This plate carries one shoulder gearbox of a hanging picker robot and forms one side of the pod round it. Sizes are in mm from the robot's axis (y) and the top plate's upper face (z).

The gearbox sits in a ring of 120 diameter, centred at y = -230, z = -265. It brings 300 N m at peak and 512 N m in a jam. The top plate is 6 thick. The floor's upper face is at z = -184, and you can stand on it out to y = -140; further out it runs on beside you, on the pod's side. A ceiling boss with a 30 mm shank crosses the plate at y = -171.5 and reaches down to z = -40. On the pod's far side sits a motor cover of 152 × 178, centred at y = -230, z = -249 and tilted 12°; the pod should enclose its section. A strip wall will follow your edge.

Stay within y = -340 and z = -370. The pod gets wet and must drain. Quantity: 450 a year.

A flat plate suits this job, because the gearbox's torque acts in its plane. Spread round the 120 mm ring in 6 mm of stainless 304, a jam gives 512 000 / (2π × 60² × 6) = 3.8 MPa of shear. Laser cutting makes the whole outline in one pass.

The lower edge follows the motor cover's 12° tilt, so water in the pod runs to one heel, where it can be drained. Inside the housing the plate runs on to y = -38 and stands on the floor for 102 mm, as a rib between floor and top plate.

Two tabs, each 16 mm long, rise through the top plate and place the web for welding. The ring's hole is 120.5 mm. A notch 30.5 mm wide and 35 mm deep clears the ceiling boss by 0.25 mm on each side and by 1 mm below. At 34 mm deep, both would end at z = -40, and a slightly long boss or thin top plate would leave the boss standing on the web before it is fully in. There is also a window of 68 × 32 mm near the upper edge. Its corners are rounded to 9 mm.

CAD program (CadQuery, mm):

```python
"""Web. The arm's side of a pod; it runs on inside the housing as a rib."""

import math
import cadquery as cq

SHOULDER_R, SHOULDER_Z = 230, -265
PLATE_T, WALL_T, BEND_R = 6, 3, 4
DEPTH = 190
POD_TIP, POD_INNER = -280, -140
POD_BROW, POD_KNEE_Z = (-318, -160), -185
TAB_L = 16
WEB_TABS = (-131, -53)
WEB_END = -38
WEB_WINDOW = (-92, -34, 68, 32)  # y, z, width, height
WINDOW_R = 9
MOUNT_CIRCLE, MOUNT_ANGLE = 355, -75  # ceiling mount: 3 x M16 on PCD 355
BOSS_SHANK = 30
BOSS_L = 40
BOSS_ROOM = 1  # under the boss, for the tolerances of boss, top plate and web
WELD_PLAY = 0.5  # of a turned piece in its laser-cut hole
COVER_W = 152
COVER_H = 178
COVER_R = 13
COVER_Z, COVER_TILT = -249, 12  # tilted so that water runs off
MAIN_RING_D = 120


def polar(r, angle):
    return r * math.cos(math.radians(angle)), r * math.sin(math.radians(angle))


def turned(point, angle):
    c, s = polar(1, angle)
    return c * point[0] - s * point[1], s * point[0] + c * point[1]


def on_cover(u, v):
    """A point of the tilted cover section, as (y, z) of the housing."""
    y, z = turned((u, v), COVER_TILT)
    return y - SHOULDER_R, z + COVER_Z


TILT_SLOPE = math.tan(math.radians(COVER_TILT))
POD_HEEL = on_cover(-COVER_W / 2, -COVER_H / 2)
POD = [  # outer line of a pod: y, z and outer radius
    (POD_TIP, -PLATE_T),
    (*POD_BROW, BEND_R + WALL_T),
    (POD_HEEL[0] - (POD_KNEE_Z - POD_HEEL[1]) * TILT_SLOPE, POD_KNEE_Z, BEND_R + WALL_T),
    (*POD_HEEL, COVER_R),
    (POD_INNER, POD_HEEL[1] + (POD_INNER - POD_HEEL[0]) * TILT_SLOPE, COVER_R),
    (POD_INNER, PLATE_T - DEPTH)]
BOSS_AT = polar(MOUNT_CIRCLE / 2, MOUNT_ANGLE)


def tabbed_edge(centres):
    """The tabs on a wall's upper edge, from +y to -y."""
    return [p for y in sorted(centres, reverse=True) for p in ((y + TAB_L / 2, -PLATE_T), (y + TAB_L / 2, 0), (y - TAB_L / 2, 0), (y - TAB_L / 2, -PLATE_T))]


corners = [*POD, (WEB_END, PLATE_T - DEPTH), (WEB_END, -PLATE_T), *tabbed_edge(WEB_TABS)]
web = cq.Workplane("YZ").polyline([c[:2] for c in corners]).close().extrude(PLATE_T)
for y, z, *radius in corners:
    if radius:
        web = web.edges(cq.selectors.NearestToPointSelector((PLATE_T / 2, y, z))).fillet(radius[0])

y, z, width, height = WEB_WINDOW
window = cq.Workplane("YZ").center(y, z).rect(width, height).extrude(PLATE_T).edges("|X").fillet(WINDOW_R)
boss_slot = (
    cq.Workplane("YZ")
    .center(BOSS_AT[1], 0)
    .rect(BOSS_SHANK + WELD_PLAY, 2 * (BOSS_L + BOSS_ROOM))
    .extrude(PLATE_T)
)
ring_hole = (
    cq.Workplane("YZ")
    .center(-SHOULDER_R, SHOULDER_Z)
    .circle((MAIN_RING_D + WELD_PLAY) / 2)
    .extrude(PLATE_T)
)

result = web.cut(window).cut(boss_slot).cut(ring_hole)
```
